Service staff reach the leads inside a microscope's head through a hole in its side. That hole needs a neat rim which takes a snap-in plug.

- Datum: the outer face of the microscope's sheet cover, on the hole's axis.
- The cover is 1.5 mm thick with a 49 mm hole. Behind it the cast wall is 10 mm thick, tapped M48 × 1.5 right through.
- Clear opening for hooking out leads: 40 mm.
- The plug's skirt snaps behind an edge 40 across and 1.5 thick; its bead is 40.7 across, and so is the skirt from 1 mm outside that edge's outer face up to the shoulder. Its shoulder, 48 across, seats 5 mm outside that edge's outer face. Its head, 64 across, begins 9 mm outside it.
- A connector box begins 53 mm from the axis.
- It is fitted by hand from outside and seen by the operator.
- Quantity: 25 a year.

Everything here is round about one axis, so the ring is turned from 6061 bar in two chuckings and polished.

**Neck.** An M48 × 1.5 thread screws into the cast wall with 8.5 mm of engagement. Behind the flange the neck is relieved to 46 mm for 3 mm, which lets the flange close on the cover. The bore of 42 mm leaves 2 mm of wall there.

**Rim.** It is 70 across and 18 high, enough to grip and tighten by hand, and stays 18 mm clear of the connector box.

**Plug seat.** A lip of 40 mm bore, 1.5 thick, catches the plug's bead; the 42 mm bore behind gives the bead room. The plug's shoulder bears on a step 5 mm above the lip. A recess 65 across is cut 0.5 mm deeper than the head needs, so only the shoulder seats. The head sinks 2 mm into the rim.

The part in OpenSCAD (millimetres):

```openscad
// Side port ring. Screws through the cover into the cast wall. The head's leads are caught through it.

$fn = 96;

SKIN = 1.5;  // stainless panels
STAND_WALL = 10;
SPARE_PORT_D = 40;
SIDE_PORT_THREAD = [48, 1.5];  // diameter, pitch
SIDE_PORT_LIP = 7;

r = SPARE_PORT_D / 2;
thread_r = SIDE_PORT_THREAD[0] / 2;
lip = SIDE_PORT_LIP;
foot = -SKIN - STAND_WALL;

// Corners (radius, z)
outside = [
    [thread_r, foot], [thread_r, -3],
    [thread_r - 1, -3], [thread_r - 1, 0],
    [35, 0], [35, 18]
];
plug_seat = [
    [32.5, 18], [32.5, lip + 8.5],
    [24.5, lip + 8.5], [24.5, lip + 5],
    [r + 0.5, lip + 5], [r + 0.5, lip],
    [r, lip], [r, lip - SKIN]
];

module ring() {
    rotate_extrude()
        polygon(concat(outside, plug_seat, [[r + 1, lip - SKIN], [r + 1, foot]]));
}

ring();
```
